A thyristor's trigger pulse comes in by a flexible lead and goes on by a fine bonded wire. This part is the meeting point, on an alumina plate 16 × 62 mm. There is one at each end of the plate.

From the plate's centre (x across, y lengthwise, mm):
- The wire's 1.2 mm long foot is centred at (−2.9, ±23.4).
- The lead is soldered at (−5.5, 27.8) at one end and (−3.8, −27.8) at the other.
- Power conductors end at y = ±20.5, and beside the part begin at x = 0.5. They differ from it by up to 1,800 V under gel; keep 0.8 mm away, and also from the plate's edge.

Pulses reach 1 A. The power conductors are 0.3 mm copper, and everything on the plate is bonded in one furnace run near 1,070 °C. 400,000 a year.

Current does not size this part: 1 A in a section of 6.5 × 0.3 mm is about 0.5 A/mm². What it needs is room for two joints made at different times, a wire bond and later a soldered lead.

It therefore fills the free corner: 6.5 × 8.5 mm, with 1 mm left to the power conductors and to the plate's edge. The lead's solder point lies more than 3.5 mm from the wire's foot, so the solder has room to stop short of the bond.

The material is 0.3 mm oxygen-free copper foil, as thick as the rest of the pattern, so one nest and one furnace run serve all. It is left bare, because its oxide forms the bond. A plain rectangle with 0.5 mm corners blanks cleanly, and the same piece fits both ends of the plate.

The model, in OpenSCAD:

```openscad
// Gate land, drawn about its own centre, with z = 0 on the alumina.
// From the plate's centre, the two lie at (-3.75, 25.75) and (-3.75, -25.75).

$fn = 96;

CERAMIC_W = 16;
CERAMIC_L = 62;
FOIL_T = 0.3;
GAP = 1;
LAND_R = 0.5;
CHIP_Y = 14.5;
CHIP_W = 12;
LAND_X = CERAMIC_W / 2 - GAP;
LAND_Y = CERAMIC_L / 2 - GAP;
SEAT_OUT = CHIP_Y + CHIP_W / 2;
LANE_W = LAND_X - GAP / 2;
GATE_L = LAND_Y - SEAT_OUT - GAP;

module rounded_rectangle(w, l, r) {
    offset(r = r)
        square([w - 2 * r, l - 2 * r], center = true);
}

linear_extrude(height = FOIL_T)
    rounded_rectangle(LANE_W, GATE_L, LAND_R);
```
